Inside a toy car, a 24.4 mm motor is pushed by hand into the left side frame and needs a stop behind it that also takes knocks on its shaft. With the car's middle as datum, the frames' inner faces are 20 mm to each side, the motor's back is at 19.7 mm on the left, and the right frame, 10 mm of foam, has a 23.6 mm round hole on the motor's axis. From the motor's back stand a bush, 6 mm across and 1.2 mm long, and two terminals 8 mm above and below the axis, with leads that must stay free; 20,000 are needed a year.

The stop should give a little under a knock and hold without a fastener, so I cut it from 10 mm EVA foam sheet as a flat T-shaped piece, laid level.

Its tenon is 22.5 mm wide. With the 10 mm thickness its diagonal is 24.6 mm, so its corners wedge in the 23.6 mm hole. Shoulders on a 30 mm wide body then bear on the frame, and push on the motor goes into them instead of driving the tenon through.

The body is 40 mm long, 0.3 mm more than the room behind the motor, so it is lightly squeezed. A notch 10 mm wide and 3 mm deep clears the rear bush. The sheet reaches only 5 mm above and below the axis, which leaves both terminals free. The tenon's tip is bevelled by 1.5 mm to find the hole.

CAD program (build123d, mm):

```python
"""Motor support.

x runs from the car's middle toward the motor on the left, y is level from the motor's axis, and z = 0 is the underside, 5 mm below that axis.
"""

from build123d import *

FOAM_T, CORNER_R = 10, 0.5  # firm closed-cell EVA sheet
FRAME_GAP = 40
FRAME_X = FRAME_GAP / 2 + FOAM_T
SUPPORT_W, SUPPORT_TENON, SUPPORT_TIP = 30, 22.5, 1.5  # the motor's support between the frames
SUPPORT_NOTCH_W, SUPPORT_NOTCH_L = 10, 3  # clears the motor's rear bush
SUPPORT_HALF = [  # x from the car's middle, y from the motor's axis
    (-FRAME_X, SUPPORT_TENON / 2 - SUPPORT_TIP), (SUPPORT_TIP - FRAME_X, SUPPORT_TENON / 2), (-FRAME_GAP / 2, SUPPORT_TENON / 2),
    (-FRAME_GAP / 2, SUPPORT_W / 2), (FRAME_GAP / 2, SUPPORT_W / 2),
    (FRAME_GAP / 2, SUPPORT_NOTCH_W / 2), (FRAME_GAP / 2 - SUPPORT_NOTCH_L, SUPPORT_NOTCH_W / 2),
]
SUPPORT_OUTLINE = [*[(x, -y) for x, y in SUPPORT_HALF], *SUPPORT_HALF[::-1]]
outline = SUPPORT_OUTLINE
holes = []

with BuildPart() as piece:
    with BuildSketch() as cut:
        with BuildLine():
            Polyline(outline, close=True)
        make_face()
        fillet(cut.vertices(), CORNER_R)
        for at, d in holes:
            with Locations(at):
                Circle(d / 2, mode=Mode.SUBTRACT)
    extrude(amount=FOAM_T, dir=(0, 0, 1))

result = piece.part
```
